Every cylinder leaving the works must show its type, pressure limit and date where a fitter can read them with the unit installed.

- Place: the side of the aluminium barrel that lies in line with the ports. Along its middle, two fine grooves leave a flat strip 13.4 mm wide; the barrel is 70 mm long.
- Switches slide in slots further out on the same side and must not catch on it.
- It is fitted after testing, by hand, to an anodised surface wiped clean.
- Oil mist, cleaning cloths, -20 to 80 °C.
- It carries no load.
- 10,000 a year, printed in batches.

Polyester film stands oil, wiping and 80 °C, takes print and comes with adhesive on its back, so nothing has to be drilled into a pressure tube. At 0.1 mm it hardly stands above the barrel.

The strip between the grooves sets the width. At 13 mm the label leaves 0.2 mm on each side, so the grooves also serve the fitter as a guide for placing it straight, and its edges lie on flat metal. The length is 31 mm, along the barrel, which takes less than half of the room there.

It is cut on a steel-rule die. The corners are rounded to 1 mm, because a sharp corner is the first place where a cloth lifts the film.

The model, in OpenSCAD:

```openscad
// Label.

$fn = 96;

label = [31, 13, 0.1];
corner_radius = 1;

linear_extrude(label[2])
    offset(r = corner_radius)
        square([label[0] - 2 * corner_radius, label[1] - 2 * corner_radius], center = true);
```
